Torque enters a long cleaning brush through this shaft. Datum: the end plate's inner face.

Inward of it:
- a bearing ring, bore 15 mm, from 2 to 20.5, locked on the shaft by a set screw;
- the brush's end plug from 78, bore 15 and 39 deep, crossed by a 6 mm bolt at 93. The brush must come off after moving 31 mm.

Outward of it:
- a rubber V-ring for 15 mm shafts, sealing against a face at 6;
- a toothed pulley from 11 to 31, bore 12 H7, with a 4 mm keyway for a key 10 long.

The shaft is fitted from outside, through a 17 mm hole. It carries up to 5 N m at 300 rpm, 286 N of belt pull at 21 outside, and 125 N across it at the plug. Sand and dew reach its inner end. 500 a year.

Fitting from outside, through the bearing ring and into the plug, means that from the ring inward no diameter may exceed 15 mm, so the shaft steps only once. It is 14.98 mm from the brush to the pulley, then 11.98 mm for the pulley's bore. The step at 11 gives the pulley a shoulder.

It is 140 mm long. Its inner end reaches 109, which leaves 31 mm in the plug.

The keyway is milled 2.5 deep for a round-ended key. At 5 N m the key presses with 833 N on 6 x 2.5 mm of flank, 56 MPa. Belt pull bends the shaft at the bearing with 286 x 28 / 330 = 24 MPa, and the load at the plug with 27. Even their sum is low for 303 stainless, chosen because it turns well and the V-ring's seat won't rust.

A 3 mm lead-in helps the plug on, and a 6.2 mm cross hole takes the bolt.

CAD program (CadQuery, mm):

```python
"""Drive stub."""

import cadquery as cq

SPAN = 2496  # between the end plates
SHAFT_D = 12
KEY_W = 4
KEY_SHAFT = 2.5
DRIVE_KEY_L = 10
DRIVE_KEY_Z = 20.5
SLIP = 0.02  # what a shaft is under its hub's bore
CORE_D = 50
CORE_L = 2334
CROSS_BOLT_AT = 12
CROSS_HOLE = 6.2
STUB_D = 15
STUB_IN = 28
STUB_LEAD_IN = 1.5
PULLEY_Z = 11
PULLEY_END = 31
CORE_END = CORE_L / 2 - SPAN / 2  # the core's end along z, which points outward from the end plate's inner face


def turned(*points):
    """A solid of revolution about z through the points (radius, z)."""
    return cq.Workplane("XZ").polyline(points).close().revolve(360, (0, 0, 0), (0, 1, 0))


def keyway(z, length):
    """The room of a round-ended key in a 12 mm shaft, toward +x."""
    plane = cq.Plane(origin=(SHAFT_D / 2 - KEY_SHAFT, 0, z), xDir=(0, 0, 1), normal=(1, 0, 0))
    return cq.Workplane(plane).slot2D(length, KEY_W).extrude(KEY_W)


STUB_START, STUB_R = CORE_END - STUB_IN, (STUB_D - SLIP) / 2
STUB_NOSE = [(0, STUB_START), (STUB_R - STUB_LEAD_IN, STUB_START), (STUB_R, STUB_START + 2 * STUB_LEAD_IN)]

end = (SHAFT_D - SLIP) / 2
cross_hole = (
    cq.Workplane("XZ", origin=(0, 0, CORE_END - CROSS_BOLT_AT))
    .circle(CROSS_HOLE / 2)
    .extrude(CORE_D / 2, both=True)
)
stub = (
    turned(
        *STUB_NOSE,
        (STUB_R, PULLEY_Z - 0.4),
        (STUB_R - 0.4, PULLEY_Z),
        (end, PULLEY_Z),
        (end, PULLEY_END - 0.5),
        (end - 0.5, PULLEY_END),
        (0, PULLEY_END),
    )
    .cut(keyway(DRIVE_KEY_Z, DRIVE_KEY_L))
    .cut(cross_hole)
)

result = stub
```
